The robot's column is clad in two half shells of 3 mm plastic sheet that meet in two upright seams. Their edges are floppy and need something behind them to stay flush. One strip per seam, 200 a year.

Heights are from the floor, the rest from the turning axis. The shells' outer radius is 116.5 at height 161.5, 108.5 at 221, 100 at 300, 96 at 395 and 99 at 488, with a smooth line between.

At heights 179, 330 and 481, M3 screws go through the shells 8.5 either side of the seam into hexagonal standoffs, 5.5 across flats. These end 105, 92 and 92 from the axis, in a plane square to the seam's radius; the space from there to the shell is yours. Either shell has to come off without tearing the strip.

The strip's outer face copies the inside of the shells, 0.05 off it for glue. It is bonded behind one shell's edge only. The other shell's edge lies on the free half, which lines it up, and can be taken away. The shell that carries the strip comes off together with it, but only once the other shell's three screws at this seam are out too: they pass through the free half, and would tear the strip from its glue.

It is 28 wide, so 14 lies behind each edge and the screw holes, 8.5 out, have 5.5 beyond their centres. It runs from 173 to 487, just past the first and last screws.

About 2 mm is thick enough between the screws, where it only keeps the edges level. At the three screw heights it thickens into flats, 12 high, that rest on the standoffs. The screws then clamp through solid plastic and cannot pull the sheet inward. The six holes are 3.4.

The face curves both ways and the thickness changes along it, so sheet or a sawn profile will not do. It is printed in PA12 and left unpainted.

The part in CadQuery (millimetres):

```python
"""Seam strip. Bonded behind one edge of a shell, it lines up the other shell's edge; its flats lie on the standoffs of both"""

import cadquery as cq

WALL = 3  # large covers
J1_SEAM_Z, J1_GAP = 161, 1
RING_Z = 488
COLUMN_LINE = [(116.5, J1_SEAM_Z + J1_GAP / 2), (108.5, 221), (100, 300), (96, 395), (99, RING_Z)]
COVER_SCREW_Z, COVER_SCREW_Y = (179, 330, 481), 8.5
BOND = 0.05
SIDES = (-1, 1)
FAR = 400


def block(xs, zs):
    """A block as wide as the strip."""
    return cq.Workplane(origin=(xs[0], 0, zs[0])).box(
        xs[1] - xs[0], STRIP_W, zs[1] - zs[0], centered=(False, True, False)
    )


def vase(line, less=0):
    """The solid inside a smooth line of (radius, z)."""
    return (
        cq.Workplane("XZ")
        .spline([(r - less, z) for r, z in line])
        .lineTo(0, line[-1][1])
        .lineTo(0, line[0][1])
        .close()
        .revolve(360, (0, 0, 0), (0, 1, 0))
        .rotate((0, 0, 0), (0, 0, 1), 180)
    )


CLEAR = {2: 2.4, 2.5: 2.9, 3: 3.4, 4: 4.5, 5: 5.5, 6: 6.6}
SEAM_PADS = (105, 92, 92)  # the standoffs' ends
STRIP_W = 28
STRIP_T = 2
PAD_W = 12

face, back = (vase(COLUMN_LINE, WALL + less) for less in (BOND, STRIP_T + 0))
flats = [(pad, (z - PAD_W / 2, z + PAD_W / 2)) for pad, z in zip(SEAM_PADS, COVER_SCREW_Z)]
for pad, heights in flats:
    back = back.cut(block((pad, FAR), heights))

strip = block((0, FAR), (COVER_SCREW_Z[0] - PAD_W / 2, COVER_SCREW_Z[-1] + PAD_W / 2)).intersect(face).cut(back)
for pad, heights in flats:
    strip = strip.cut(block((0, pad), heights))

screws = (
    cq.Workplane("YZ")
    .pushPoints([(s * COVER_SCREW_Y, z) for s in SIDES for z in COVER_SCREW_Z])
    .circle(CLEAR[3] / 2)
    .extrude(FAR)
)

result = strip.cut(screws)
```
